One hand should lock a cup's lid down and free it again, with no more than 60 N. Design the latch. Sizes are from the cup's centre and rim.

On one side a post 23 mm long has a 2.6 mm hole in each end, 9 mm deep, 64 mm out and 4.3 mm up. Opposite is a catch: an upright face 63.1 mm out, and above it a lip 1.5 mm proud whose underside starts 4.9 mm up and rises outward at 35°. The lid between them is a dome of 254 mm radius with two grooves, 20 mm either side of centre, whose floors are 30.9 mm up at the middle. The lid needs about 35 N on its seal. The carrying handle hangs from the latch, so it also lifts the full cup, 33 N. As the cup swings, other metal passes 68 mm out. It sees 121 °C steam; 1,200 a year.

A single length of hard-drawn 304 wire can be hinge, spring and catch at once, and a CNC bender needs no special tool for it. I take 2.4 mm wire, bent at 3.6 mm to its centreline, which leaves an inside radius of one wire.

Two prongs spring 7.5 mm into the post's holes. From there the wire rises, crosses the lid in both grooves and ends in a bar across the far side. The arches have a 300 mm radius, flatter than the dome, so they touch at the crown first and are sprung 0.3 mm there to press the seal. The bar is set 0.3 mm into the catch's face, so it spreads 1.8 mm to pass the lip.

Two eyes at the crowns of the arches carry the handle, and a finger loop between the legs, above the bar, pulls it free. These are separate parts, resistance-welded to the wire, and aren't in the model below.

Lifting the cup draws the ends of the arches together, which tightens the hold. Half a degree at the corners shifts the latch force by 5 to 15 N by estimate, so first samples must set the bends.

The model, in FreeCAD:

```python
"""Clip. The origin is on the cup's centre line, 43.2 mm below its rim; Z is up and the hinge is at +Y."""

import FreeCAD as App
import Part
from FreeCAD import Vector
from math import asin, cos, pi, sin, sqrt

DOME_R = 254
DOME_TOP = 75.5
WIRE, WIRE_BEND, CLIP_X, CLIP_Y, CLIP_Z, PRONG_X = 2.4, 3.6, 20, 64, 47.5, 4
GROOVE_DEPTH = 0.6
ARCH_R, CLIP_PRESS = 300, 0.3  # the arches are flatter than the dome and are sprung on its crown
DOME_CENTRE = DOME_TOP - DOME_R
GROOVE_R = sqrt(DOME_R**2 - CLIP_X**2) - GROOVE_DEPTH
ARCH_CENTRE = DOME_CENTRE + GROOVE_R + WIRE / 2 - CLIP_PRESS - ARCH_R


def wire_along(path, start, direction):
    profile = Part.Wire(Part.makeCircle(WIRE / 2, start, direction))
    return path.makePipeShell([profile], True, False)


ARCH_ANGLE = asin((CLIP_Y - WIRE_BEND) / (ARCH_R - WIRE_BEND))  # radians
LEG_TOP = ARCH_CENTRE + (ARCH_R - WIRE_BEND) * cos(ARCH_ANGLE)
BEND_MID = WIRE_BEND * (1 - sqrt(0.5))  # from the corner's sides to the middle of a square bend
CREST_MID = (pi / 2 + ARCH_ANGLE) / 2  # direction of the middle of a crest bend, from +z


# Each run of the path is a tuple of points: two for a line, three for an arc.
def backwards(runs):
    return [run[::-1] for run in reversed(runs)]


def leg(side, s):
    """The runs from the foot of a leg up to the end of its arch."""
    x, y = side * CLIP_X, s * CLIP_Y
    foot = Vector(x, y, CLIP_Z + WIRE_BEND)
    top = Vector(x, y, LEG_TOP)
    crest = Vector(x, s * ARCH_R * sin(ARCH_ANGLE), ARCH_CENTRE + ARCH_R * cos(ARCH_ANGLE))
    crest_mid = Vector(x, s * (CLIP_Y - WIRE_BEND + WIRE_BEND * sin(CREST_MID)), LEG_TOP + WIRE_BEND * cos(CREST_MID))
    return [
        (Vector(x - side * WIRE_BEND, y, CLIP_Z), Vector(x - side * BEND_MID, y, CLIP_Z + BEND_MID), foot),
        (foot, top),
        (top, crest_mid, crest),
    ]


def half(side):
    """The runs from the tip of a prong over the arch to the crossbar."""
    front, back = leg(side, 1), leg(side, -1)
    prong = (Vector(side * PRONG_X, CLIP_Y, CLIP_Z), front[0][0])
    arch = (front[-1][-1], Vector(side * CLIP_X, 0, ARCH_CENTRE + ARCH_R), back[-1][-1])
    return [prong] + front + [arch] + backwards(back)


right, left = half(1), backwards(half(-1))
crossbar = (right[-1][-1], left[0][0])

edges = []
for run in right + [crossbar] + left:
    curve = Part.LineSegment(*run) if len(run) == 2 else Part.Arc(*run)
    edges.append(curve.toShape())
path = Part.Wire(edges)

result = wire_along(path, Vector(PRONG_X, CLIP_Y, CLIP_Z), Vector(1, 0, 0))
Part.show(result)
```
